- Presses a flexible copper link against the lower end of an interrupter's moving stem, and lets a fitter hold the stem still while the bolt is tightened. Otherwise the torque would twist a thin metal bellows.
- Datum: the stem's end face, 36 mm across, pointing down. The link's pack of 0.05 mm foils, 10 mm thick and 55 mm wide, lies on it; this part comes under that.
- An M16 bolt passes through the centre, with a 39 mm spring washer under its head. Its head is 35 mm across and ends in a 30 mm hexagon for the socket. It is drawn to 100 N m.
- The stem has two 5.1 mm holes, 10 mm deep, 13 mm either side of its axis; the link has 5.5 mm holes there.
- Access is only from below, up a bore about 320 mm long and 158 mm wide at its narrowest.
- The part is live and moves with the contact. 1800 a year.

A thick washer would clamp the foils, but would give the fitter nothing to hold. So the plate is a hexagon, coupled to the stem by two dowels.

- **Hexagon, 46 mm across flats:** a tube spanner reaches it from the mouth of the bore, with room inside for the bolt's socket. It also covers the 36 mm stem face completely, so the foils are pressed over the whole contact.
- **Dowel holes:** reamed 0.03 mm under 5 mm for a press fit, 26 mm apart. They could not hold the stem alone: if they took all 100 N m, each would carry 100 / 0.026 = 3.8 kN. That presses on the 6 mm plate with only 3800 / (5 × 6) = 127 MPa, but across the 10 mm link it bends a 5 mm dowel with 3800 × 5 / 12.3, about 1500 MPa, far more than it stands. Friction does the holding. About half of the torque is lost under the bolt's head, and the spanner takes that straight from the plate; the thread turns the stem with the other 50 N m. The bolt pulls with about 100 / (0.2 × 0.016) = 31 kN, so at a friction of 0.15 and a mean radius of 13.5 mm the clamped faces hold 31 × 0.15 × 13.5 = 63 N m. The dowels set the plate's place and are a reserve.
- **Centre hole:** 16.5 mm, so the dowels and not the bolt set its place.
- **Making:** cut from S235 plate, then reamed. Tumbling rounds the edges, which would otherwise cut into the thin foils. Zinc-plated, with the reamed holes masked.

CAD program (FreeCAD, mm):

```python
"""Link clamp. A tube spanner on its hexagon holds the stem from the mouth of the bore, by friction through the link; its two dowels reach into the stem, set its place and are a reserve.
z = 0 is its underside, on which the spring washer bears; the stem's end face lies above it, at z = 16."""

import math
import FreeCAD as App
import Part
from FreeCAD import Vector


def polar(centre, radius, degrees):
    return (centre[0] + radius * math.cos(math.radians(degrees)), centre[1] + radius * math.sin(math.radians(degrees)))


def grid(us, vs):
    return [(u, v) for u in us for v in vs]


def both(size):
    return (-size, size)


ZERO = (0, 0)
GRIP = 0.03
CLAMP_FLATS = 46
CLAMP_T = 6
CLAMP_DOWELS = grid([0], both(13))
DOWEL_D = 5


def holes(shape, start, end, diameter, centres=(ZERO,)):
    return shape.cut([Part.makeCylinder(diameter / 2, end - start, Vector(x, y, start)) for x, y in centres])


def hexagon(flats):
    corners = [Vector(*polar(ZERO, flats / math.sqrt(3), 60 * k), 0) for k in range(6)]
    return Part.Face(Part.makePolygon(corners + corners[:1]))


clamp = hexagon(CLAMP_FLATS).extrude(Vector(0, 0, CLAMP_T))
clamp = clamp.makeFillet(5, [e for e in clamp.Edges if abs(e.Vertexes[0].Z - e.Vertexes[-1].Z) > CLAMP_T / 2])
clamp = holes(clamp, 0, CLAMP_T, 16.5)
clamp = holes(clamp, 0, CLAMP_T, DOWEL_D - GRIP, CLAMP_DOWELS)

result = clamp
Part.show(result)
```
